A carton gripper's moving jaw is a frame: two beams between two side arms, and each arm is bolted to carriages on a rail. If the frame is too wide or too narrow, it strains both rails.

- With the carriages unstrained, the arms' inner faces are 1,249.6 mm apart.
- The beams are 1,247.8 mm long. Both lengths scatter by some tenths.
- The difference has to be filled at all four beam ends.
- Beam end: 80 mm square with corners cut by 3 mm, and four M8 on a 58 mm square.
- Damp halls. 1,600 a year.

The two lengths differ by 1.8 mm, so each beam end needs about 0.9 mm. The nominal shim is 0.91 mm sheet. Because the lengths scatter, the fitter picks the thickness for each frame, and a flat laser blank can be cut from any sheet.

Stainless 304 doesn't rust in the joint, where a coating would add to the thickness and wear off.

The shim has the beam's own outline, 80 mm square with 3 mm corners. It therefore supports the whole end face, and the arm can't tilt as it would on single washers. Four 9 mm holes let the M8 screws through and keep the shim in place. Tumbling takes off the burrs, which would otherwise hold the faces apart.

The model, in CadQuery:

```python
"""Jaw shim. Its thickness is picked so that both arms lie on their carriages without strain"""

import cadquery as cq

CLEAR = {3: 3.4, 4: 4.5, 5: 5.5, 6: 6.6, 8: 9, 10: 11, 12: 13.5, 16: 17.5, 20: 22, 24: 25}
BEAM = 80
BEAM_PORTS = 58
SHIM_T = 0.91

result = (
    cq.Workplane("XY")
    .rect(BEAM, BEAM)
    .extrude(SHIM_T)
    .edges("|Z")
    .chamfer(3)
    .cut(
        cq.Workplane("XY")
        .rarray(BEAM_PORTS, BEAM_PORTS, 2, 2)
        .circle(CLEAR[8] / 2)
        .extrude(SHIM_T)
    )
)
```
